- One of a pair that hangs a belt's upper pulley below a plate and lets the belt be tightened.
- Datum: the pulley's axis, and its middle.
- Shaft: 11.98 mm in diameter, 64 mm long; it must not turn or creep.
- The pulley's bearing sleeve ends 18 mm from the middle.
- Plate: underside 46 mm above the axis, 10 mm thick, with a 6.6 mm hole 24.2 mm from the middle.
- Pull: 300 N on each hanger at rest, up to 600 N at peak lift.
- Take-up: at least 8 mm upward, set from above the plate and locked.
- A sensor passes 37 mm from the middle, and a moving plate 24 mm in front of the axis.
- For 200 machines, 400 a year.

An M6 x 35 screw through the plate does the lifting, and its length sets the hanger's height. It reaches to 21 mm above the axis, so a top at 32 mm gives 11 mm of thread at the start. A 5.2 mm lock nut under the plate leaves 8.8 mm to rise; the screw is then 19.8 mm in, and the thread is 20 mm deep.

The block is 12 mm thick, from 18.2 to 30.2 mm off the middle, between sleeve and sensor. It is 20 mm wide, well clear of the moving plate. Beside the shaft 8 x 12 mm of metal remains, at about 6 MPa in peak lift.

I mill it from 6061 aluminium and ream the 12 mm bore for a close fit. An M4 set screw from below stops the shaft; the block runs 11 mm below the axis to give it thread.

CAD program (CadQuery, mm):

```python
"""Idler hanger. The idler's shaft lies on z and y is up; z = 0 is the middle of the hanger's thickness, 24.2 mm from the pulley's middle.
A jack screw goes in from above, a set screw from below."""

import cadquery as cq

PITCH = {3: 0.5, 4: 0.7, 5: 0.8, 6: 1, 8: 1.25, 12: 1}  # M12 is the fine thread
IDLER_SHAFT_D = 12
HANGER_W, HANGER_T, HANGER_UP, HANGER_DOWN = 20, 12, 32, 11


def tapped(body, face, size, depth):
    """Blind threads; the tap drill goes two pitches deeper."""
    return (
        body.faces(face).workplane(origin=(0, 0, 0))
        .hole(size, depth)
        .faces(face).workplane(origin=(0, 0, 0))
        .hole(round(size - PITCH[size] + 0.01, 1), depth + 2 * PITCH[size])
    )


hanger = (
    cq.Workplane("XY")
    .box(HANGER_W, HANGER_UP + HANGER_DOWN, HANGER_T)
    .translate((0, (HANGER_UP - HANGER_DOWN) / 2, 0))
    .faces(">Z").workplane(origin=(0, 0, 0))
    .hole(IDLER_SHAFT_D)
)
hanger = tapped(hanger, ">Y", 6, 20)
hanger = hanger.faces("<Y").workplane(origin=(0, 0, 0)).hole(4, HANGER_DOWN)

result = hanger
```
